The encoder of a servo motor rides on the rotating shaft. Its body must be kept from turning, yet free to follow small movements. Positions count from the encoder's front face.

- Encoder: 50 mm diameter; M2.5 threads at (0, ±17.5), with 1 mm spacers in front of the face. A 16 mm hub turns in the middle.
- Casing: M3 threads in two posts at (±33.5, 0). Their faces point rearward and lie 5 mm behind the encoder's front face.
- The shaft shifts about 0.1 mm along its axis as the motor warms; this may load the encoder's bearings with only a few newtons.
- The body must be adjustable by at least ±4° when the motor is set up.
- The chamber is 84 mm in diameter, and the encoder in it reaches about 116 °C.
- 6,000 a year.

Stiff round the axis and soft along it: a thin flat ring does both if it is held at four points a quarter turn apart, like a gimbal. The encoder's screws sit on one diameter and the casing's on the other, so the ring between them can flex.

The strip is 0.3 mm stainless spring steel 301, blanked and bent. I estimate 8 N/mm along the axis, so 0.1 mm costs about 1 N, and 230 Nm/rad round it; both are still to be tested.

The ring is 42 mm across with a 28 mm hole, well clear of the hub. Two arms 16 mm wide step back 6 mm past the encoder's rim, with 1.2 mm between, and end in feet on the posts.

Slots in the feet let the screws travel 3 mm each way. At 33.5 mm radius that is ±5.1°.

The part in CadQuery (millimetres):

```python
"""Encoder tether. A gimbal ring, screwed to the encoder across its arms: about 8 N/mm along the axis either way and 230 Nm/rad round it. The slots let the commutation angle be set.

The part's z = 0 is the ring's rear face, which lies on the spacers 1 mm in front of the encoder's front face; +z points forward, away from the encoder. ENCODER_Z and HOUSING_END count from the motor's mounting face, POST_Z from the housing's rear end."""

import cadquery as cq

HOUSING_END = -140
M3_CLEAR = 3.4
M25_CLEAR = 2.9
POST_R = 33.5
POST_Z = -14
ENCODER_Z = -149
ENCODER_D = 50
ENCODER_SCREW_R = 17.5
TETHER_T, TETHER_PLATE, TETHER_BORE, TETHER_W, TETHER_BEND, TETHER_TIP, TETHER_SLOT = 0.3, 42, 28, 16, 1.2, 38.5, 6
SPACER_T = 1
TETHER_DROP = ENCODER_Z + SPACER_T - HOUSING_END - POST_Z

TETHER_POSTS = [(POST_R, 0), (-POST_R, 0)]
ENCODER_SCREWS = [(0, ENCODER_SCREW_R), (0, -ENCODER_SCREW_R)]


def tether_outline(tip):
    """The tether seen along the axis, as a tall block."""
    h = TETHER_PLATE / 2
    arms = cq.Workplane("XY").box(2 * tip, TETHER_W, 4 * TETHER_DROP).edges("|Z").fillet(3)
    return (
        cq.Workplane("XY")
        .box(TETHER_PLATE, TETHER_PLATE, 4 * TETHER_DROP)
        .edges("|Z")
        .fillet(11)
        .union(arms)
        .edges("|Z")
        .edges()
        .filter(lambda e: abs(abs(e.Center().x) - h) < 0.01 and abs(abs(e.Center().y) - TETHER_W / 2) < 0.01)
        .fillet(1.5)
    )


t, r, x, drop = TETHER_T, TETHER_BEND, ENCODER_D / 2 + TETHER_BEND, -TETHER_DROP

# The bent strip, drawn as its right half
strip = (
    cq.Workplane("XZ")
    .moveTo(0, t)
    .lineTo(x - r, t)
    .tangentArcPoint((x + t, -r), relative=False)
    .lineTo(x + t, drop + r)
    .tangentArcPoint((x + t + r, drop), relative=False)
    .lineTo(TETHER_TIP, drop)
    .lineTo(TETHER_TIP, drop - t)
    .lineTo(x + t + r, drop - t)
    .tangentArcPoint((x, drop + r), relative=False)
    .lineTo(x, -r)
    .tangentArcPoint((x - r, 0), relative=False)
    .lineTo(0, 0)
    .close()
    .extrude(TETHER_PLATE, both=True)
    .mirror("YZ", union=True)
)

# Bore, encoder screws and post slots
holes = (
    cq.Workplane("XY")
    .circle(TETHER_BORE / 2)
    .pushPoints(ENCODER_SCREWS)
    .circle(M25_CLEAR / 2)
    .pushPoints(TETHER_POSTS)
    .slot2D(TETHER_SLOT + M3_CLEAR, M3_CLEAR, 90)
    .extrude(2 * TETHER_DROP, both=True)
)

result = strip.intersect(tether_outline(TETHER_TIP)).cut(holes)
```
